This is one of the two crossed bars that a 3.5 kg pedestal fan stands on. Measure from the middle of its top face.

- The other bar crosses at right angles, top level with yours. It is 19 mm wide and 35 mm deep, and at the crossing its metal starts 17.8 mm below the top.
- The pole's flange sits on top, with M4 tapped holes 26 mm either side of the middle. The screws come up from beneath.
- A plastic foot closes each end, its shoulder 306 mm from the middle. The foot is 19 mm wide outside. Its tongue is 17.2 mm wide, reaches 16 mm in, and lies 0.8 to 33 mm below the top; its first 8 mm go down to the floor. Round pips of 2.5 mm stand out on both sides of the tongue, 5 mm in from the end, 11 and 25 mm down.
- The floor is 40 mm below the top.

The whole weight, 34 N, may come on one foot. Indoor use. We need 200,000 a year.

The bar is a 612 mm beam that must take a foot in each end and let another bar through its middle. A channel open underneath does all three, and it can be blanked and pressed from 0.8 mm DC01, then powder coated. It is 19 mm wide and 35 mm deep, which leaves 17.4 mm inside for the feet's tongues.

The other bar passes through a notch in the side walls, 19.8 mm wide and open below. It leaves the top 17.2 mm of the section, so the bars clear each other by 0.6 mm in height. This is the weakest place: its modulus is about 115 mm³, and 34 N on a foot 300 mm away gives about 90 MPa, below the yield of mild steel.

The two flange holes are 4.8 mm for M4 screws, to allow for the tolerances of both pieces. Holes of 3 mm through both walls at each end catch the feet's pips.

The model, in OpenSCAD:

```openscad
// Upper bar.

$fn = 96;

BAR_L = 612;
BAR_W = 19;
BAR_H = 35;
BAR_T = 0.8;
NOTCH_W = 19.8;
NOTCH_PLAY = 0.3;
BOLT_R = 26;
BOLT_HOLE = 4.8;
UPPER_NOTCH = [-BAR_H, -BAR_H / 2 + NOTCH_PLAY];
PIP_BACK = 5;
PIP_DOWN = [11, 25];
PIP_HOLE = 3;
EPS = 0.1;

module bar_section(inset, depth = BAR_H) {
    w = BAR_W / 2 - inset;
    r = 2 * BAR_T - inset;
    hull() {
        translate([-w, -depth]) square([2 * w, depth / 2]);
        for (side = [-1, 1])
            translate([side * (w - r), -inset - r]) circle(r);
    }
}

module bar() {
    rotate([90, 0, 90])
        difference() {
            linear_extrude(BAR_L, center = true)
                bar_section(0);
            linear_extrude(BAR_L + 2 * EPS, center = true)
                bar_section(BAR_T, BAR_H + EPS);
        }
}

module notch() {
    translate([-NOTCH_W / 2, -BAR_W, UPPER_NOTCH[0] - EPS])
        cube([NOTCH_W, 2 * BAR_W, UPPER_NOTCH[1] - UPPER_NOTCH[0] + EPS]);
}

module bolt_holes() {
    for (side = [-1, 1])
        translate([side * BOLT_R, 0, -5])
            cylinder(h = 5 + EPS, d = BOLT_HOLE);
}

module pip_holes() {
    for (side = [-1, 1], z = PIP_DOWN)
        translate([side * (BAR_L / 2 - PIP_BACK), 0, -z])
            rotate([90, 0, 0])
                cylinder(h = 2 * BAR_W, d = PIP_HOLE, center = true);
}

difference() {
    bar();
    notch();
    bolt_holes();
    pip_holes();
}
```
